A robot joint's plastic cap must keep rust dust and splashes (IP54) off the electronics, and come off and on again in repairs without a new seal each time. Cap and housing meet on a plane that cuts the round housing at 14° to square; seen along the joint's axis the housing's rim is 123.2 across outside and about 114.6 inside, and the cap's screws pull down on posts, which leave a gap of 1.35 between the two faces. Moulded and painted faces may be uneven by a few tenths, the screws are only M3 and press on plastic, and 1,500 seals are needed a year.

The cap's posts fix the gap, so the seal has to fill 1.35 with little force. Solid rubber would bow the cap between its few screws. I use soft foam, 2 thick, which is squeezed by a third; that takes up a few tenths of unevenness and springs back when the cap comes off.

On a plane tilted by 14° a circle becomes an oval, longer by 1 / cos 14° = 1.03. The outside is therefore 127.0 x 123.2 and the opening 118.3 x 114.8, so the strip is a little over 4 wide and follows the rim to within half a millimetre.

It is flat, so it is cut from sheet by laser, without a tool to pay for. It needs no holes, as the cap's screws stand inside it.

The part in FreeCAD (millimetres):

```python
"""Large cap gasket."""

import math
import FreeCAD as App
import Part
from FreeCAD import Vector

SLANT, BEAD = 14, 0.6
GASKET_T = 2

barrel = 122
wall = 4
room = barrel - 2 * wall

stretch = 1 / math.cos(math.radians(SLANT))


def ellipse(radius):
    edge = Part.Ellipse(Vector(0, 0, 0), radius * stretch, radius).toShape()
    return Part.Face(Part.Wire([edge])).extrude(Vector(0, 0, GASKET_T))


gasket = ellipse(barrel / 2 + BEAD).cut(ellipse(room / 2 + 0.4))

result = gasket
Part.show(result)
```
